- Brings the plus pole of a single-cell AA holder to its outside, on three faces. 100,000 a year.
- Datum: the holder's centre, on its underside; x to the plus end, z up.
- It lies on the base at z 1.3, over two 1.2 mm studs at x 33.7, y ±3.2.
- A chip fuse, 4.5 x 3.2 mm, is soldered on top with its centre at x 32.4. Its other end lies on a separate contact that ends at x 31.85; the two mustn't touch.
- Side faces at y ±10 have windows at x 33.1 to 36.3, z 6.2 to 9.6. Holders placed side by side must connect through them.
- End face at x 40, open up to z 13.9: a connector's sprung leaf, 2.6 mm wide, slides down it with 2.5 N and should click at z 10.
- 0.26 A running, 0.7 A briefly.

Three faces need three springs, and one strip can supply them all. The blank is a T of 0.3 mm phosphor bronze, which springs, solders and conducts; nickel keeps the touching faces clean. At this volume it is stamped and bent in one tool.

The foot drops over the two studs and begins at x 32.6. That leaves 0.75 mm to the other contact and about 2 mm of lap under the fuse for solder.

Two fingers, 2.6 mm wide, rise beside the foot. They bulge about 0.15 mm out of the side windows, so neighbouring holders press on each other. Their tips turn back inside, where they can't catch. These bends lie along the strip's grain and have a 0.9 mm inside radius; the bends at the end need only 0.6 mm.

The third finger is 4.3 mm wide, broader than the leaf that runs on it, and arches about 0.2 mm out of the end face. A 3 x 1.2 mm window at z 10 catches the leaf's crest and gives the click.

The part in FreeCAD (millimetres):

```python
"""Plus terminal."""

import math

import FreeCAD as App
import Part
from FreeCAD import Vector

JOINT_LONG = 20
STRIP, BEND = 0.3, 0.6  # contact strip and its inside bend radius
FINGER, SOCKET_STRIP = 2.6, 4.3  # widths of the sprung fingers, and of the strips that a connector's leaf runs on
CREST_Z = JOINT_LONG / 2
CLICK = (3, 1.2)  # wide, long: a window in those strips, which the leaf's crest drops into
WINDOW_X = (33.1, 36.3)
BASE_THICK = 1.3
STUD_HOLE = 1.3
CONTACT_Z = BASE_THICK + STRIP / 2
TERMINAL_X = sum(WINDOW_X) / 2
FOOT_HALF, FOOT_EAR = 4.3, 1.1  # a contact's foot, and its metal round a stud
STUD_Y = FOOT_HALF - FOOT_EAR
TERMINAL_STUD_X = 33.7
END_PATH = [(TERMINAL_X, CONTACT_Z), (39.6, CONTACT_Z), (40.05, 11.7), (39.8, 13.6)]  # arched 0.2 out of the end face
END_GROOVE = (39.35, 13.9)  # its floor and its top
SIDE_PATH = [(0, CONTACT_Z), (7.4, CONTACT_Z), (7.4, 5.1), (10.5, 7.9), (8.25, 9.95)]  # its crest stands 0.15 out of the side, and its tip clears the wall
SIDE_BEND = 0.9


def outline(points):
    """A polygon; a point's third number rounds that corner."""
    corners = [Vector(point[0], point[1], 0) for point in points]
    edges, starts, ends = [], [], []
    for i, point in enumerate(points):
        corner = corners[i]
        if len(point) == 3:
            radius = point[2]
            before = (corners[i - 1] - corner).normalize()
            after = (corners[(i + 1) % len(corners)] - corner).normalize()
            half = before.getAngle(after) / 2
            reach = radius / math.tan(half)
            start, end = corner + before * reach, corner + after * reach
            middle = corner + (before + after).normalize() * (radius / math.sin(half) - radius)
            arc = Part.Arc(start, middle, end).toShape()
        else:
            start = end = corner
            arc = None
        starts.append(start)
        ends.append(end)
        edges.append(arc)
    wire = []
    for i, arc in enumerate(edges):
        wire.append(Part.LineSegment(ends[i - 1], starts[i]).toShape())
        if arc:
            wire.append(arc)
    return Part.Face(Part.Wire(wire))


def beside(path, offset, radius):
    """The points of a parallel to the left of a path whose own corners have this radius."""
    points = [Vector(u, v, 0) for u, v in path]
    normals = [Vector(a.y - b.y, b.x - a.x, 0).normalize() for a, b in zip(points, points[1:])]
    first = points[0] + normals[0] * offset
    last = points[-1] + normals[-1] * offset
    side = [(first.x, first.y)]
    for point, before, after in zip(points[1:-1], normals, normals[1:]):
        corner = point + (before + after) * (offset / (1 + before.dot(after)))
        turn = math.copysign(1, before.cross(after).z)
        side.append((corner.x, corner.y, radius - turn * offset))
    side.append((last.x, last.y))
    return side


def strip(plane, path, wide, thick=STRIP, bend=BEND):
    """A strip bent along a centre line that lies in the plane, as wide to either side of it."""
    radius = bend + thick / 2
    section = outline(beside(path, -thick / 2, radius) + beside(path, thick / 2, radius)[::-1])
    section.translate(Vector(0, 0, -wide / 2))
    return section.extrude(Vector(0, 0, wide)).transformed(plane.toMatrix())


def both_ways(path):
    return [(-u, v) for u, v in path[:0:-1]] + path[1:]


def add_foot(contact, x):
    """The plate by which a contact lies on the studs at this x."""
    low = x - FOOT_EAR
    plate = Part.makeBox(TERMINAL_X + FINGER / 2 - low, 2 * FOOT_HALF, STRIP, Vector(low, -FOOT_HALF, BASE_THICK))
    contact = contact.fuse(plate).removeSplitter()
    for y in (-STUD_Y, STUD_Y):
        # the drill runs past both faces of the plate
        contact = contact.cut(Part.makeCylinder(STUD_HOLE / 2, STRIP + 0.2, Vector(x, y, BASE_THICK - 0.1)))
    return contact


def make_terminal():
    """A T of strip with a finger in each side window and one in the end face."""
    yz = App.Placement(Vector(TERMINAL_X, 0, 0), App.Rotation(Vector(1, 1, 1), 120))
    xz = App.Placement(Vector(0, 0, 0), App.Rotation(Vector(1, 0, 0), 90))
    sides = strip(yz, both_ways(SIDE_PATH), FINGER, STRIP, SIDE_BEND)
    end = strip(xz, END_PATH, SOCKET_STRIP)
    window = Part.makeBox(2, CLICK[0], CLICK[1], Vector(END_GROOVE[0], -CLICK[0] / 2, CREST_Z - CLICK[1] / 2))
    window = window.makeFillet(0.15, [e for e in window.Edges if e.BoundBox.XLength > 1])
    return sides.fuse(end.cut(window))


terminal = add_foot(make_terminal(), TERMINAL_STUD_X)

result = terminal.removeSplitter()
Part.show(result)
```
